- First stage of a disc feeder's drive: one turn moves a 60-tooth wheel by one tooth. With the power off it must hold the load.
- Wheel: acetal, straight teeth, module 0.8, 20°, face 4 wide; centre distance 28.8.
- Datum: the point of the worm's axis nearest the wheel's axis, y along the shaft toward the motor.
- Motor: mounting face at y 21, its bracket down to y 20. The shaft is 2 mm, ends at y 1, and has a 2.08 knurl over its last 8 mm.
- Load: 5 mN m at 6,000 rpm; thrust 4 N, 7.5 at the current limit. Runs a second at a time, greased.
- 3,000 a year.

The wheel's pitch radius is 24 mm, which leaves 4.8 for the worm: 9.6 mm pitch diameter, 11.2 outside. At 6,000 rpm its thread rubs at 3 m/s. Plastic on plastic would overheat, so it is free-cutting brass, turned from bar in one set-up; bore and thread then run true to each other.

A single start has a lead of 2.51 mm, an angle of 4.8°. The wheel can't drive it back as long as friction stays above about 0.08, which greased brass on acetal should give; that is worth a test.

The thread is 13 mm long, just over five turns. Both ends are chamfered to 7.2 mm, below the 7.6 mm root, so it runs out without a feather edge that could shave the wheel.

A hub, 6.5 mm across and 3.5 long, points at the motor. With it the 2 mm bore covers the whole knurl, and the press fit carries torque and thrust.

The part in CadQuery (millimetres):

```python
"""Worm."""

from math import pi, radians, tan
import cadquery as cq

MODULE = 0.8
WORM_PITCH_D = 9.6
WORM_L = 13
WORM_HUB = (6.5, 3.5)
WORM_ROOT_W = 0.7  # of the groove; 0.17 over standard, so that the wheel's straight teeth clear its slant
WORM_BORE = 2
WORM_LEAD_IN = 0.3
WORM_CHAMFER = 2  # both ends, to below the root, so that the thread runs out without a feather edge
WORM_LEAD = pi * MODULE


def slope(angle):
    return tan(radians(angle))


def bore(mouth, end, d, lead):
    """A straight hole with a lead-in chamfer at its mouth."""
    return turned([(0, mouth), (d / 2 + lead, mouth), (d / 2, mouth + lead), (d / 2, end), (0, end)])


def turned(points):
    """A half section (radius, z), revolved about z."""
    return cq.Workplane("XZ").polyline(points).close().revolve(360, (0, 0, 0), (0, 1, 0))


WORM_TIP_D, WORM_ROOT_D = WORM_PITCH_D + 2 * MODULE, WORM_PITCH_D - 2.5 * MODULE


def make_worm():
    """One right-hand start; the hub is toward -z, which is the brief's +y, and a crest lies on +x, toward the wheel, at z = 0."""
    start, flare = -(2.5 + 1) * WORM_LEAD, (WORM_TIP_D / 2 + 0.2 - WORM_ROOT_D / 2) * slope(20)
    helix = cq.Wire.makeHelix(WORM_LEAD, WORM_LEAD, WORM_PITCH_D / 2)
    groove = (
        cq.Workplane("XZ")
        .polyline([
            (WORM_ROOT_D / 2, -WORM_ROOT_W / 2),
            (WORM_TIP_D / 2 + 0.2, -WORM_ROOT_W / 2 - flare),
            (WORM_TIP_D / 2 + 0.2, WORM_ROOT_W / 2 + flare),
            (WORM_ROOT_D / 2, WORM_ROOT_W / 2),
        ])
        .close()
        .sweep(helix, isFrenet=True)
    )

    worm = cq.Workplane("XY").cylinder(WORM_L, WORM_TIP_D / 2).rotate((0, 0, 0), (0, 0, 1), 90)
    for k in range(7):
        worm = worm.cut(groove.translate((0, 0, start + k * WORM_LEAD)))

    end_r, shoulder = WORM_TIP_D / 2 - WORM_CHAMFER, WORM_L / 2 - WORM_CHAMFER - 1
    worm = worm.intersect(turned([
        (0, -WORM_L / 2),
        (end_r, -WORM_L / 2),
        (WORM_TIP_D / 2 + 1, -shoulder),
        (WORM_TIP_D / 2 + 1, shoulder),
        (end_r, WORM_L / 2),
        (0, WORM_L / 2),
    ]))

    hub_end = -WORM_L / 2 - WORM_HUB[1]
    hub = cq.Workplane("XY").workplane(offset=hub_end).circle(WORM_HUB[0] / 2).extrude(WORM_HUB[1])
    return worm.union(hub).cut(bore(hub_end, WORM_L / 2, WORM_BORE, WORM_LEAD_IN))


result = make_worm()
```
